A hand-operated sliding door shuts the loading opening of a machine tool against coolant and chips. Distances run left from the right jamb, up from the sill's top and back from the front panels' face. The left jamb is at 616 mm, and the door slides 560 mm left behind a fixed panel, until it meets a buffer at 1,204. That panel's flange ends 25 mm back, and a bottom guide stands at 50.2. The roof is 1,066 mm up. The panel's window, 405 x 435 mm, is centred at 925 mm, 711 up; the door needs one that lines up with it when open. Its pane, seat and frame build up 13 mm behind the skin, screw heads included. Two locating pins with 6 mm pilots enter the jamb 28 and 528 mm up, 42 back. A 28 mm bar handle has M8 threads 303 mm apart and must stay reachable when the door is open. Roller hangers are welded on behind, near the top. 400 doors a year.

Travel and buffer fix the width: 1,204 − 560 = 644 mm. Shut, the door therefore overlaps the left jamb by 28 mm, which stops straight splashes. It is 1,048 mm high and starts 2 mm above the sill.

The door is one tray of 2 mm DC01, laser cut, bent and powder coated after welding. All four edges turn back 20 mm. That stiffens the skin round its large window and hides the 13 mm window build-up within the depth. With its face 30 mm back, the door runs 5 mm behind the panel's flange and 0.2 mm before the guide.

The window's centre is 365 mm from the leading edge, so both windows meet when the door is open. The handle's holes lie 28 mm from that edge: open, the bar still stands 14 mm clear of the left jamb. Two 6.1 mm holes in the leading flange, 12 mm behind the skin, place the pins for welding.

CAD program (FreeCAD, mm):

```python
"""Door, drawn open. X runs to the right, with the right jamb at 457; Y runs back from the front panels' face; Z runs up, with the sill's top at 762."""

import math
import FreeCAD as App
import Part
from FreeCAD import Vector

SHEET = 2
CLEARANCE = {4: 4.5, 5: 5.5, 6: 6.6, 8: 9, 10: 11, 12: 13.5, 14: 15.5, 16: 17.5}

JAMB_RIGHT = 457
WINDOW_X = -468
WINDOW_Z = 1473
WINDOW_W = 405
WINDOW_H = 435
DOOR_Y, DOOR_W, DOOR_TRAVEL, DOOR_UNDER, DOOR_TOP = 30, 644, 560, 764, 1812
DOOR_EDGE = JAMB_RIGHT - DOOR_TRAVEL
DOOR_PIN_PILOT = 6
DOOR_PINS = [(DOOR_Y + 12, z) for z in (790, 1290)]
HANDLE_X = DOOR_EDGE - 28
HANDLE_ZS = (812, 1115)

SETBACK = 2 * SHEET
RELIEF = SETBACK + 1


def flange(a, b, inward, depth, t=SHEET):
    """A flange along the edge from a to b, bent toward +Y with an inside radius of one thickness. Corners are left with a relief."""
    along = (b - a).normalize()
    start = a + along * RELIEF

    def at(s, h):
        return start + inward * s + Vector(0, h, 0)

    outer = SETBACK - 2 * t * math.sqrt(0.5)
    inner = SETBACK - t * math.sqrt(0.5)
    section = Part.Wire([
        Part.Arc(at(SETBACK, 0), at(outer, outer), at(0, SETBACK)).toShape(),
        Part.makeLine(at(0, SETBACK), at(0, depth)),
        Part.makeLine(at(0, depth), at(t, depth)),
        Part.makeLine(at(t, depth), at(t, SETBACK)),
        Part.Arc(at(t, SETBACK), at(inner, inner), at(SETBACK, t)).toShape(),
        Part.makeLine(at(SETBACK, t), at(SETBACK, 0)),
    ])
    return Part.Face(section).extrude(b - a - along * (2 * RELIEF))


def window(r=28):
    opening = Part.makeBox(WINDOW_W, SHEET, WINDOW_H, Vector(WINDOW_X - WINDOW_W / 2, DOOR_Y, WINDOW_Z - WINDOW_H / 2))
    return opening.makeFillet(r, [e for e in opening.Edges if abs(e.Length - SHEET) < 1e-6])


# Sheet with four flanges
left, right = DOOR_EDGE - DOOR_W, DOOR_EDGE
p0 = Vector(left, DOOR_Y, DOOR_UNDER)
p1 = Vector(right, DOOR_Y, DOOR_UNDER)
p2 = Vector(right, DOOR_Y, DOOR_TOP)
p3 = Vector(left, DOOR_Y, DOOR_TOP)
plate = Part.makeBox(
    DOOR_W - 2 * SETBACK, SHEET, DOOR_TOP - DOOR_UNDER - 2 * SETBACK,
    Vector(left + SETBACK, DOOR_Y, DOOR_UNDER + SETBACK),
)
door = plate.multiFuse([
    flange(p0, p1, Vector(0, 0, 1), 20),
    flange(p1, p2, Vector(-1, 0, 0), 20),
    flange(p2, p3, Vector(0, 0, -1), 20),
    flange(p3, p0, Vector(1, 0, 0), 20),
]).removeSplitter()

# Window, pin holes and M8 handle screw holes
door = door.cut(window())
for y, z in DOOR_PINS:
    door = door.cut(Part.makeCylinder((DOOR_PIN_PILOT + 0.1) / 2, SHEET, Vector(DOOR_EDGE - SHEET, y, z), Vector(1, 0, 0)))
for z in HANDLE_ZS:
    door = door.cut(Part.makeCylinder(CLEARANCE[8] / 2, SHEET, Vector(HANDLE_X, DOOR_Y, z), Vector(0, 1, 0)))

result = door
Part.show(result)
```
